On each side of the ROV's foam float there is an open bay for an upright thruster, about 240 mm wide at its mouth. The foam on either side of the mouth needs tying together, and people will grab whatever crosses it. Please design that piece; we need 24 a year.

The float has a flat seat for it, 80 mm wide and interrupted by the mouth. It is flat for 465 mm and then curves up at both ends. Four stainless inserts with M6 threads are bonded into the foam on the seat's centre line, at 175 and 212 mm either side of the middle.

Allow 500 N in the middle, for somebody leaning on it or a fender pushing. The tether drags across it in use, so no sharp corners. It is in and out of sea water all its life.

A flat bar is enough. I make it 465 mm long, which uses the whole flat and leaves 20 mm beyond the outer screws, and 50 mm wide on the 80 mm seat.

The thickness follows from the 500 N. The bar spans 350 mm between the inner screws. Its modulus is 50 × 5² / 6 = 208 mm³, less 6 for the rounded edges: 202 mm³, and 175 mm³ at a screw hole. If the paired screws hold the ends stiffly, the stress at the inner holes is 500 × 350 / 8 / 175 = 125 MPa. If the foam gives and the ends only rest, the middle sees 500 × 350 / 4 / 202 = 217 MPa. 6061-T6 yields at about 275, so 5 mm holds in both cases; at 4 mm the second would come to 339 MPa and bend it.

It is laser cut, with the corners rounded to 12 mm for the tether's sake and four 6.6 mm holes. The tether also drags across the long edges, and hands close on them. Left square from the laser, they would miss the call for no sharp corners, so the whole outline is then rounded to 2 mm on both faces. Bare aluminium lasts in the sea and has no coating for the tether to rub off, but the stainless screws and inserts will eat at it round the holes, and on the foam no anode protects it. Set the screws in barrier paste, spread it on the inserts' faces under the bar as well, and look at the holes at each service.

CAD program (FreeCAD, mm):

```python
"""Bay strap."""

import FreeCAD as App
import Part
from FreeCAD import Vector

SIDES = (-1, 1)
CLEAR = {2.5: 2.9, 3: 3.4, 4: 4.5, 5: 5.5, 6: 6.6, 8: 9, 10: 11, 12: 13}  # ISO 273

STRAP_L, STRAP_W, STRAP_T = 465, 50, 5
STRAP_EDGE = 2  # radius along the outline of both faces, for the tether and for hands
STRAP_HOLES = [Vector(s * x, 0, 0) for s in SIDES for x in (175, 212)]

strap = Part.makeBox(STRAP_L, STRAP_W, STRAP_T, Vector(-STRAP_L / 2, -STRAP_W / 2, 0))
corners = [e for e in strap.Edges if e.BoundBox.ZLength > STRAP_T / 2]
strap = strap.makeFillet(12, corners)
outlines = [e for e in strap.Edges if abs(e.CenterOfMass.z - STRAP_T / 2) > STRAP_T / 4]
strap = strap.makeFillet(STRAP_EDGE, outlines)
strap = strap.cut([Part.makeCylinder(CLEAR[6] / 2, STRAP_T, p) for p in STRAP_HOLES])

result = strap
Part.show(result)
```
